This body carries a rotary indexing table and takes its loads to a base plate: 15 kN down at 150 mm from the dial axis, 13 kN sideways and 945 N m of drive torque. From the floor on the dial axis (z up, y rearward) it seats a slewing bearing (100 bore, inner ring 150) on a shim at z 165; a 340 x 18 shaft seal with its top at z 205; and a cross shaft at y 130, z 100, whose two bearing carriers have 90 mm spigots and seat 166 mm to the right and 188 mm to the left. A cam 130 across and 170 long turns on that shaft in oil and must go in from the rear, under rollers that sweep to radius 149 and down to z 145. Cables need a dry way, 50 mm wide, from the front up the middle; 200 yearly.

Wet and dry rooms, bosses and feet in one stiff body call for a casting, so I use grey iron, sand cast on cores. The front is a round wall 20 mm thick and the rear is square, to house the cross shaft. A 14 mm wall parts the oil trough from the cable room, which is open to the floor and has an 80 mm window and a 60 mm bore upward. Two webs in it run out to the feet.

The bearing sits on a central boss with a 99.96 mm spigot. The two 90 mm side bores are bored in line in one clamping, because they set the shaft's alignment. The rear opening is 212 x 140, with its sill level with the trough's floor, so the cam slides straight in. The drain runs out through a rib at that same level. Base and top are milled, with four 13.5 mm bolt holes and two dowel holes in the feet.

The part in CadQuery (millimetres):

```python
"""Housing."""

import cadquery as cq
from math import cos, hypot, radians, sin, tan

HALF_WIDTH = 180
HEIGHT = 205
WALL_R = 175
BAND_H = 30
REAR_Y = 210
RIB = 40
BACK_Y = REAR_Y + RIB
FOOT_H, FOOT_HALF, FOOT_CUT = 25, 162.5, 30
REAR_FOOT_H = 14
BOLT_D = 13.5  # ISO 273 clearance for M12
FRONT_BOLTS = [(135, -135), (-135, -135)]
REAR_BOLTS = [(82, 236), (-82, 236)]
BASE_DOWEL_D = 10  # H7, for ISO 8734 pins
BASE_DOWELS = [(150, -114.5), (-120, 236)]
UPRIGHT_HOLES = [(x * (HALF_WIDTH - RIB / 2), z) for x in (1, -1) for z in (65, 165)]  # M12 in the rib ends, for upright mounting with fluid grease and a plugged vent
WINDOW_W, WINDOW_SILL, WINDOW_TOP = 80, 30, 110
ROOM_R = 155
ROOM_BACK, ROOM_TOP = 46, 126
WEB, WEB_ANGLES, WEB_INNER_R = 12, (230, 310), 55
CENTRE_BORE = 60
GALLERY_R, GALLERY_FLOOR = 158, 140  # the ring in which the rollers travel
TROUGH_HALF, TROUGH_R, TROUGH_BACK, TROUGH_TOP = 165, 70, 192, 181  # oil trough round the cam
UNDERSIDE_RELIEF = 18
SIDE_BOSS_X, SIDE_BOSS_R, SIDE_BOSS_TIP_R = 125, 80, 57
BOSS_R, BOSS_TOP = 75, 165  # carries the main bearing
SPIGOT_TOP = 186
REGISTER_D, REGISTER_H = 165, 8  # under the drive flange
OPENING_W, OPENING_H, OPENING_R = 212, 2 * TROUGH_R, 12  # the sill is level with the trough's floor: the cam slides in on a fitter's tray, at its height
PAD_W, PAD_H, PAD_Y = 244, 168, 213
DRAIN_X, DRAIN_DEPTH, DRAIN_SINK_D, DRAIN_SINK, DRAIN_THREAD_DEPTH = 155, 74, 20, 5, 15  # through a rib, centred on the trough's floor
CAST_R = 6
LEAD_IN = 1
SLIP = 0.04  # off a spigot's diameter
DOWEL_D = 8
DOWEL_IN = 12
PIN_PRESS = 0.02  # off the reamed hole of a pressed m6 pin
SEAL_LEAD = 1.5  # ISO 6194-1: each seal bore opens at 20 degrees over this length
SEAL_FLARE = SEAL_LEAD * tan(radians(20))
CAM_Y, CAM_Z = 130, 100
ROLLER_START = 15
DIAL_SCREW_R = 94
OUTER_SEAL_D, OUTER_SEAL_W = 340, 18  # DIN 3760, 300 x 340 x 18
BEARING_BORE = 100
INNER_SCREW_R = 60
INNER_SCREWS = 12
GREASE_AT, GREASE_D, NIPPLE_THREAD_DEPTH = (0, -INNER_SCREW_R), 5, 8  # duct from the cable room's ceiling up into the inner ring
RING_DOWEL_AT = (INNER_SCREW_R, 0)  # clocks the inner ring and the adjusting ring to the duct
COLUMN_SCREW_R, COLUMN_SCREWS = 40, 6
COLUMN_RING = 90
COLUMN_GROOVE_W = 2.7
COLUMN_GROOVE_DEPTH = 1.5
COVER_D = 125
COVER_T = 12
COVER_SCREW_R, COVER_SCREWS = 52.5, 6
COVER_X = HALF_WIDTH - COVER_T
SIDE_BORE = 90
SHIM_T = 2  # under the cover's flange; ground to the measured gap, up to 2.6 with the widest bearings
COVER_SEAT_X = COVER_X - SHIM_T
FLANGE_X = HALF_WIDTH + REGISTER_H
FLANGE_SCREW_R, FLANGE_SCREWS = 67.5, 6
ACCESS_W = 240
ACCESS_H = 166
ACCESS_SCREW_X, ACCESS_SCREW_Z = ACCESS_W / 2 - 7, ACCESS_H / 2 - 7
ACCESS_SCREWS = [(x * ACCESS_SCREW_X / 2, z * ACCESS_SCREW_Z) for x in range(-2, 3) for z in (-1, 1)] + [(x * ACCESS_SCREW_X, z * ACCESS_SCREW_Z / 3) for x in (-1, 1) for z in (-1, 1)]
PLUG_THREAD = 12
PLUG_PITCH = 1.5
POINTER_W = 40
POINTER_H = 10
POINTER_SCREW_X = 15
POINTER_FLAT_Y = 178.5
SWITCH_ANGLE = 247.5
SWITCH_D = 12
SPOT_D, SPOT_DEPTH = 24, 1.5  # spot faces in the ceiling, for the switch and the grease nipple
SPOT_Z = ROOM_TOP + SPOT_DEPTH
SWITCH_AT = (DIAL_SCREW_R * cos(radians(SWITCH_ANGLE)), DIAL_SCREW_R * sin(radians(SWITCH_ANGLE)))
METRIC = {3: (0.5, 3.4, 5.5, 2.5, 6.5, 3.4), 6: (1, 6.6, 10, 5, 11, 6.5), 8: (1.25, 9, 13, 6, 14.5, 9),
          10: (1.5, 11, 16, 8, 18, 11), 12: (1.75, 13.5, 18, 10, 20, 13)}
TAP_DRILL = {3: 2.5, 6: 5, 8: 6.8, 10: 8.5, 12: 10.2}
THREAD_DEPTH = {"inner ring": 19.5, "column": 12, "cover": 15, "flange": 15.5, "access": 13, "upright": 20, "pointer": 5.4, "stub": 22}
COVER_FACE = cq.Plane(origin=(COVER_SEAT_X, CAM_Y, CAM_Z), xDir=(0, 0, -1), normal=(1, 0, 0))
DRIVE_FACE = cq.Plane(origin=(-FLANGE_X, CAM_Y, CAM_Z), xDir=(0, 0, 1), normal=(-1, 0, 0))
ACCESS_FACE = cq.Plane(origin=(0, PAD_Y, CAM_Z), xDir=(-1, 0, 0), normal=(0, 1, 0))
BACK_FACE = cq.Plane(origin=(0, BACK_Y, 0), xDir=(-1, 0, 0), normal=(0, 1, 0))
POINTER_FACE = cq.Plane(origin=(0, -POINTER_FLAT_Y, HEIGHT - POINTER_H / 2), xDir=(1, 0, 0), normal=(0, -1, 0))
DRAIN_FACE = cq.Plane(origin=(DRAIN_X, BACK_Y - DRAIN_SINK, CAM_Z - TROUGH_R), xDir=(-1, 0, 0), normal=(0, 1, 0))


def level(z):
    """A horizontal workplane at height z."""
    return cq.Workplane("XY", origin=(0, 0, z))


def turned(points):
    """A round piece about the z axis, from its half section (radius, z)."""
    return cq.Workplane("XZ").polyline(points).close().revolve(360, (0, 0, 0), (0, 1, 0))


def drill_depth(size, depth):
    """How deep the tap drill goes under a blind thread."""
    return depth + (2 if size == 3 else 3) * METRIC[size][0]


def tapped(size, depth):
    """A blind tapped hole, as the arguments of cboreHole."""
    return TAP_DRILL[size], size, depth, drill_depth(size, depth)


def window_shape(start, end):
    """The arched cable window, between two values of -y."""
    spring = WINDOW_TOP - WINDOW_W / 2
    return (
        cq.Workplane("XZ", origin=(0, -start, 0))
        .moveTo(-WINDOW_W / 2, WINDOW_SILL)
        .lineTo(WINDOW_W / 2, WINDOW_SILL)
        .lineTo(WINDOW_W / 2, spring)
        .threePointArc((0, WINDOW_TOP), (-WINDOW_W / 2, spring))
        .close()
        .extrude(end - start)
    )


def cable_room():
    """The dry room under the front half, open to the floor, with two webs in it that run out to the feet."""
    webs = (
        cq.Workplane("XY")
        .polarArray(WEB_INNER_R + ROOM_R / 2, WEB_ANGLES[0], WEB_ANGLES[1] - WEB_ANGLES[0], 2)
        .slot2D(ROOM_R, WEB)
        .extrude(ROOM_TOP)
    )
    return (
        cq.Workplane("XY")
        .moveTo(-ROOM_R, 0)
        .threePointArc((0, -ROOM_R), (ROOM_R, 0))
        .lineTo(ROOM_R, ROOM_BACK)
        .lineTo(-ROOM_R, ROOM_BACK)
        .close()
        .extrude(ROOM_TOP)
        .cut(webs)
        .edges("|Z")
        .filter(lambda e: abs(e.Center().y) > 1 and hypot(e.Center().x, e.Center().y) > ROOM_R - 1)
        .fillet(2 * CAST_R)
        .faces(">Z")
        .edges()
        .fillet(CAST_R)
    )


def underside_relief():
    """The shallow hollow under the oil trough."""
    front = CAM_Y - TROUGH_R
    return (
        cq.Workplane("XY", origin=(0, front, 0))
        .box(2 * TROUGH_HALF, TROUGH_BACK - front, UNDERSIDE_RELIEF, centered=(True, False, False))
        .edges("|Z")
        .fillet(2 * CAST_R)
        .faces(">Z")
        .edges()
        .fillet(CAST_R)
    )


def oil_chamber(top):
    """The trough round the cam, less the two bearing bosses, and the gallery in which the rollers travel."""
    front, floor = CAM_Y - TROUGH_R, CAM_Z - TROUGH_R
    trough = (
        cq.Workplane("XY", origin=(0, front, floor))
        .box(2 * TROUGH_HALF, TROUGH_BACK - front, TROUGH_TOP - floor, centered=(True, False, False))
        .edges("|X and <Y and >Z")
        .fillet(TROUGH_TOP - CAM_Z - 2 * CAST_R)
        .edges("|X and (>Y or <Z)")
        .fillet(2 * CAST_R)
        .faces("|X")
        .edges()
        .fillet(CAST_R)
    )
    boss = (
        cq.Workplane("XY", origin=(0, CAM_Y, CAM_Z))
        .polyline([(SIDE_BOSS_X, 0), (SIDE_BOSS_X, SIDE_BOSS_TIP_R), (TROUGH_HALF - 2 * CAST_R, SIDE_BOSS_R), (HALF_WIDTH, SIDE_BOSS_R), (HALF_WIDTH, 0)])
        .close()
        .revolve(360, (0, 0, 0), (1, 0, 0))
    )
    gallery = (
        level(GALLERY_FLOOR)
        .circle(GALLERY_R)
        .circle(BOSS_R)
        .extrude(top - GALLERY_FLOOR)
        .faces("<Z")
        .edges()
        .fillet(CAST_R - 1)
    )
    return trough.cut(boss).cut(boss.mirror("YZ")).union(gallery)


def foot_outline():
    """The plan of the two front feet."""
    near, far = FOOT_HALF - FOOT_CUT, FOOT_HALF
    return [(-far, 0), (-far, -near), (-near, -far), (near, -far), (far, -near), (far, 0)]


def side_bore(depth):
    """The bore for a cover's spigot, with its lead-in, as the arguments of cskHole."""
    return SIDE_BORE, SIDE_BORE + 2 * LEAD_IN, 90, depth


def oil_drain():
    """The drain from its plug's seat at z = 0 to the point of the drill."""
    sink, thread, core, tip = DRAIN_SINK_D / 2, PLUG_THREAD / 2, (PLUG_THREAD - PLUG_PITCH) / 2, DRAIN_SINK - DRAIN_DEPTH
    return turned([(0, DRAIN_SINK), (sink, DRAIN_SINK), (sink, 0), (thread, 0), (thread, -DRAIN_THREAD_DEPTH), (core, -DRAIN_THREAD_DEPTH),
                   (core, tip + core * tan(radians(31))), (0, tip)])


seal_r, seal_floor, spigot_r = OUTER_SEAL_D / 2, HEIGHT - OUTER_SEAL_W, (BEARING_BORE - SLIP) / 2

# D-shaped body, band, rear ribs, feet and pads
housing = (
    cq.Workplane("XY")
    .circle(WALL_R)
    .extrude(HEIGHT)
    .union(level(HEIGHT - BAND_H).circle(HALF_WIDTH).extrude(BAND_H))
    .union(cq.Workplane("XY").box(2 * HALF_WIDTH, BACK_Y, HEIGHT, centered=(True, False, False)))
    .cut(cq.Workplane("XY", origin=(0, REAR_Y, REAR_FOOT_H)).box(2 * (HALF_WIDTH - RIB), RIB, HEIGHT, centered=(True, False, False)))
    .union(cq.Workplane("XY").polyline(foot_outline()).close().extrude(FOOT_H))
    .union(cq.Workplane(ACCESS_FACE).rect(PAD_W, PAD_H).extrude(REAR_Y - PAD_Y).edges("|Y").fillet(OPENING_R))
    .union(cq.Workplane(DRIVE_FACE).circle(REGISTER_D / 2).extrude(-REGISTER_H))
)

# Cored rooms and openings
opening = (
    cq.Workplane(ACCESS_FACE)
    .rect(OPENING_W, OPENING_H)
    .extrude(TROUGH_BACK - 2 * CAST_R - PAD_Y)
    .edges("|Y")
    .fillet(OPENING_R)
)
housing = (
    housing.cut(oil_chamber(HEIGHT))
    .cut(cable_room())
    .cut(underside_relief())
    .cut(window_shape(ROOM_R - WEB, HALF_WIDTH))
    .cut(level(ROOM_TOP).circle(CENTRE_BORE / 2).extrude(HEIGHT))
    .cut(opening)
)

# Top: seal bore, bearing seat with its spigot, O-ring groove
housing = (
    housing.cut(turned([(0, HEIGHT), (seal_r + SEAL_FLARE, HEIGHT), (seal_r, HEIGHT - SEAL_LEAD), (seal_r, seal_floor), (BOSS_R + 1, seal_floor),
                        (BOSS_R + 1, BOSS_TOP), (spigot_r, BOSS_TOP), (spigot_r, SPIGOT_TOP - LEAD_IN / 2),
                        (spigot_r - LEAD_IN / 2, SPIGOT_TOP), (0, SPIGOT_TOP)]))
    .cut(level(SPIGOT_TOP).circle(COLUMN_RING / 2 + COLUMN_GROOVE_W).circle(COLUMN_RING / 2).extrude(-COLUMN_GROOVE_DEPTH))
    .copyWorkplane(level(BOSS_TOP))
    .polarArray(INNER_SCREW_R, ROLLER_START, 360, INNER_SCREWS)
    .cboreHole(*tapped(8, THREAD_DEPTH["inner ring"]))
    .copyWorkplane(level(SPIGOT_TOP))
    .polarArray(COLUMN_SCREW_R, 0, 360, COLUMN_SCREWS)
    .cboreHole(*tapped(6, THREAD_DEPTH["column"]))
    .copyWorkplane(level(BOSS_TOP))
    .pushPoints([RING_DOWEL_AT])
    .hole(DOWEL_D - PIN_PRESS, DOWEL_IN + 1)
)

# Ceiling of the cable room: home switch and grease duct
housing = (
    housing.cut(level(ROOM_TOP).pushPoints([SWITCH_AT, GREASE_AT]).circle(SPOT_D / 2).extrude(SPOT_DEPTH))
    .cut(level(SPOT_Z).pushPoints([SWITCH_AT]).circle(SWITCH_D / 2).extrude(GALLERY_FLOOR - SPOT_Z))
    .cut(level(SPOT_Z).pushPoints([GREASE_AT]).circle(GREASE_D / 2).extrude(BOSS_TOP - SPOT_Z))
    .cut(level(SPOT_Z).pushPoints([GREASE_AT]).circle(6 / 2).extrude(NIPPLE_THREAD_DEPTH))
)

# Sides: cover recess, the two bores in line, their screws
housing = (
    housing.cut(cq.Workplane(COVER_FACE).circle(COVER_D / 2).extrude(SHIM_T + COVER_T))
    .copyWorkplane(cq.Workplane(COVER_FACE))
    .cskHole(*side_bore(COVER_SEAT_X - SIDE_BOSS_X + 1))
    .copyWorkplane(cq.Workplane(COVER_FACE))
    .polarArray(COVER_SCREW_R, 0, 360, COVER_SCREWS)
    .cboreHole(*tapped(6, THREAD_DEPTH["cover"]))
    .copyWorkplane(cq.Workplane(DRIVE_FACE))
    .cskHole(*side_bore(FLANGE_X - SIDE_BOSS_X + 1))
    .copyWorkplane(cq.Workplane(DRIVE_FACE))
    .polarArray(FLANGE_SCREW_R, 0, 360, FLANGE_SCREWS)
    .cboreHole(*tapped(8, THREAD_DEPTH["flange"]))
    .copyWorkplane(cq.Workplane(DRIVE_FACE))
    .pushPoints([(0, FLANGE_SCREW_R)])
    .hole(DOWEL_D - PIN_PRESS, DOWEL_IN + 1)
)

# Rear: access cover screws, threads for upright mounting, oil drain
housing = (
    housing.copyWorkplane(cq.Workplane(ACCESS_FACE))
    .pushPoints(ACCESS_SCREWS)
    .cboreHole(*tapped(6, THREAD_DEPTH["access"]))
    .copyWorkplane(cq.Workplane(BACK_FACE))
    .pushPoints(UPRIGHT_HOLES)
    .cboreHole(*tapped(12, THREAD_DEPTH["upright"]))
    .cut(cq.Workplane(obj=oil_drain().val().moved(cq.Location(DRAIN_FACE))))
)

# Front: flat and screws for the pointer
housing = (
    housing.cut(cq.Workplane(POINTER_FACE).rect(2 * POINTER_W, POINTER_H).extrude(POINTER_H))
    .copyWorkplane(cq.Workplane(POINTER_FACE))
    .pushPoints([(POINTER_SCREW_X, 0), (-POINTER_SCREW_X, 0)])
    .cboreHole(*tapped(3, THREAD_DEPTH["pointer"]))
)

# Base: bolt and dowel holes
housing = (
    housing.cut(cq.Workplane("XY").pushPoints(FRONT_BOLTS + REAR_BOLTS).circle(BOLT_D / 2).extrude(FOOT_H))
    .cut(cq.Workplane("XY").pushPoints(BASE_DOWELS).circle(BASE_DOWEL_D / 2).extrude(FOOT_H))
)

result = housing
```
